A walking-training frame has two lift columns, and each needs a base that joins its upright to the wheeled chassis; 200 are needed a year. Measured from the column's middle, the upright is a hollow aluminium section from 109 to 47 mm behind, 50 wide and centred 7 to one side, and a flat bar stands from 116 to 124 ahead. Below is a flat steel pad, 260 x 64, with a 22 mm wide opening under a lift screw 62 ahead; the screw's lower bearing, 28 across and 8 wide, must be free to slide lengthwise. A rubber buffer with an M6 stud stands at the middle and may take 2 kN, front and rear skins lie against faces 260 apart, and a 100 kg patient tilts the column forward with about 330 N m.

The upright is welded on, so this is a 6061 plate too, 260 x 64 and finished at 12 mm. It is laser-cut from 15 mm plate. Welding pulls it out of true, so its underside is then faced square to the guide rail's seat, and the bearing is bored in the same state.

Four M8 clearance holes straddle the upright, at 121 and 35 behind the middle and 20 to each side. That leaves 5.5 mm between screw heads and upright for the weld. A fifth hole, 104 ahead, holds the front down.

The bearing's bore is 28.01, a sliding fit, with a lead-in on both faces. The pad's narrower opening keeps the bearing from dropping out. An M6 thread at the middle takes the buffer, and an M4 thread in each end holds a skin. The hole pattern is symmetrical, so one piece serves both columns.

The model, in build123d:

```python
"""Column foot."""

import math
from build123d import *

CLEAR = {3: 3.4, 4: 4.5, 5: 5.5, 6: 6.6, 8: 9, 10: 11}  # clearance holes
SEAT_FIT = 0.01
PLATE_T = 12
COLUMN_X = 134
RIM_T = 4
INSIDE_X = COLUMN_X - RIM_T
PLATE_Y = 32
FOOT_BOLTS = [(x, y) for x in (-121, -35) for y in (-20, 20)] + [(104, 0)]
SCREW_X = 62
WAYS = {"x": (1, 0, 0), "y": (0, 1, 0), "z": (0, 0, 1)}
CENTRE = [(0, 0)]
CUT = Mode.SUBTRACT


def path(corners, close=False):
    """Lines through the corners (x, y), with an arc at each (x, y, radius)."""
    points, spans = [Vector(*c[:2]) for c in corners], []
    for k, (corner, p) in enumerate(zip(corners, points)):
        if len(corner) == 2:
            spans.append((p, None, p))
            continue
        a, b = (points[k - 1] - p).normalized(), (points[(k + 1) % len(points)] - p).normalized()
        half = math.radians(a.get_angle(b)) / 2
        reach = corner[2] / math.tan(half)
        spans.append((p + a * reach, p + (a + b).normalized() * corner[2] * (1 / math.sin(half) - 1), p + b * reach))
    edges = []
    for (start, middle, end), after in zip(spans, spans[1:] + spans[:close]):
        if middle is not None:
            edges.append(Edge.make_three_point_arc(start, middle, end))
        if (after[0] - end).length > 1e-6:
            edges.append(Edge.make_line(end, after[0]))
    return edges


def outline(*corners):
    return Face(Wire(path(corners, close=True)))


def oblong(x0, x1, y0, y1, *radius):
    return outline((x0, y0, *radius), (x1, y0, *radius), (x1, y1, *radius), (x0, y1, *radius))


def level(axis, at):
    """The sketch plane across an axis; it reads (y, z), (x, z) or (x, y)."""
    return {"x": Plane.YZ.offset(at), "y": Plane.XZ.offset(-at), "z": Plane.XY.offset(at)}[axis]


def prism(sketch, start, end, axis="z", mode=Mode.ADD):
    extrude(level(axis, min(start, end)) * sketch, amount=abs(end - start), dir=WAYS[axis], mode=mode)


def rounds(d, points, start, end, axis="z", mode=Mode.ADD):
    prism(Sketch([Face(Wire.make_circle(d / 2, Plane((*p, 0)))) for p in points]), start, end, axis, mode)


def holes(d, points, start, end, axis="z"):
    rounds(d, points, start, end, axis, CUT)


def sinks(d, points, at, way, axis="z", depth=1):
    """90 degree countersinks or lead-ins in the face that lies at `at` and looks along way x axis."""
    cones = [Solid.make_cone(d / 2, d / 2 - depth, depth, Plane(level(axis, at).from_local_coords(p), z_dir=Vector(WAYS[axis]) * -way)) for p in points]
    add(cones, mode=CUT)


def column_plate():
    prism(oblong(-INSIDE_X, INSIDE_X, -PLATE_Y, PLATE_Y, 4), -PLATE_T / 2, PLATE_T / 2)


def rim_threads():
    for k in (-1, 1):
        holes(4, CENTRE, k * INSIDE_X, k * (INSIDE_X - 10), "x")


with BuildPart() as plate:
    column_plate()
    holes(CLEAR[8], FOOT_BOLTS, -PLATE_T, PLATE_T)
    holes(28 + SEAT_FIT, [(SCREW_X, 0)], -PLATE_T, PLATE_T)  # 6001, which floats along the screw
    holes(6, CENTRE, -PLATE_T, PLATE_T)
    for k in (-1, 1):
        sinks(29, [(SCREW_X, 0)], k * PLATE_T / 2, k)
    rim_threads()

result = plate.part
```
